Design the piston for a double-acting gripper cylinder: 45 mm bore, up to 8 bar, 6.16 mm of stroke in 0.02 s. Take its lower stop face as zero, piston down. The cover below offers a stop ring from 11 to 18 mm diameter; outside that it rises to 1.6, and inside it a well 3.1 deep leaves room for the screw's head. The true bore starts at 5.4, with a 46 mm mouth below it, and the roof is at 18.7. A fixed boss, 21 mm in diameter, hangs from the roof to 12.16 and is the upper stop.

The 10 mm steel stem ends at height 3 and has an M5 thread; the screw is M5 x 16 with a 9.5 mm head, sealed by a 5 x 1 O-ring. Also carry a 41 x 2 O-ring, a guide ring 2.4 high and 1.5 thick, and a magnet ring 40 x 32 x 2 centred at 3.4, which switches outside the cylinder read. We build 400 a year.

Everything on this piston is concentric, the magnet included, so it is a purely turned part and needs no clocking. 7075-T6 keeps the moving mass low. Two chuckings do it, with the stem's seat and both ring grooves cut in the first so that they run true to each other.

The rim is 44.5 in diameter, from 4.4 to 12.2. The O-ring groove has a 41.6 root, which squeezes the 2 mm cord to 1.7. The guide ring sits below it, just inside the true bore when the piston is down.

A 22 mm cup with its floor at 6 takes the hanging boss, so the upper stop costs no extra length. In its centre a 10 mm seat, 3 deep, pilots the stem on a 3 mm web. The screw head clamps metal to metal around a 7.5 gland, 0.8 deep. Underneath, a 16 mm boss lands on the stop, and a 31.8 step centres the magnet.

The model, in FreeCAD:

```python
"""Piston."""

import FreeCAD as App
import Part
from FreeCAD import Vector

EDGE = 0.3
BORE_D = 45
ROD_D = 10
PISTON_D = BORE_D - 0.5
PISTON_RIM = (4.4, 12.2)
PISTON_BOSS_D = 16
PISTON_WEB = 3
CUP_D = 22
CUP_FLOOR = 6
PISTON_GROOVE = (41.6, 2.6, 10)  # root diameter, width, height of its middle
GUIDE_RING = (41.9, 44.9, 2.4)  # its groove is to ISO 10766
RING_GROOVE = (GUIDE_RING[0], 2.5, 6.6)
PISTON_HOLE_D = 5.3
SCREW_GLAND = (7.5, 0.8)
MAGNET = (32, 40, 2)  # a ring, so the piston needs no clocking
MAGNET_SEAT_D = MAGNET[0] - 0.2


def grooved(r, groove):
    """The corners of a ring's groove in a diameter, from below."""
    d, width, z = groove
    return [(r, z - width / 2), (d / 2, z - width / 2), (d / 2, z + width / 2), (r, z + width / 2)]


def turned(profile):
    """A face to revolve about z, from (radius, z) points."""
    points = [Vector(r, 0, z) for r, z in profile]
    return Part.Face(Part.makePolygon(points + points[:1]))


def piston_profile():
    rim, boss, seat, cup, (low, high) = PISTON_D / 2, PISTON_BOSS_D / 2, MAGNET_SEAT_D / 2, CUP_D / 2, PISTON_RIM
    hole, gland, under = PISTON_HOLE_D / 2, SCREW_GLAND[0] / 2, low - MAGNET[2]
    return [(hole, SCREW_GLAND[1]), (gland, SCREW_GLAND[1]), (gland, 0), (boss - EDGE, 0), (boss, EDGE), (boss, under), (seat - EDGE, under), (seat, under + EDGE), (seat, low),
            (rim - EDGE, low), (rim, low + EDGE), *grooved(rim, RING_GROOVE), *grooved(rim, PISTON_GROOVE), (rim, high - EDGE), (rim - EDGE, high),
            (cup + EDGE, high), (cup, high - EDGE), (cup, CUP_FLOOR), (ROD_D / 2 + EDGE, CUP_FLOOR), (ROD_D / 2, CUP_FLOOR - EDGE), (ROD_D / 2, PISTON_WEB), (hole, PISTON_WEB)]


piston = turned(piston_profile()).revolve(Vector(0, 0, 0), Vector(0, 0, 1), 360)

result = piston
Part.show(result)
```
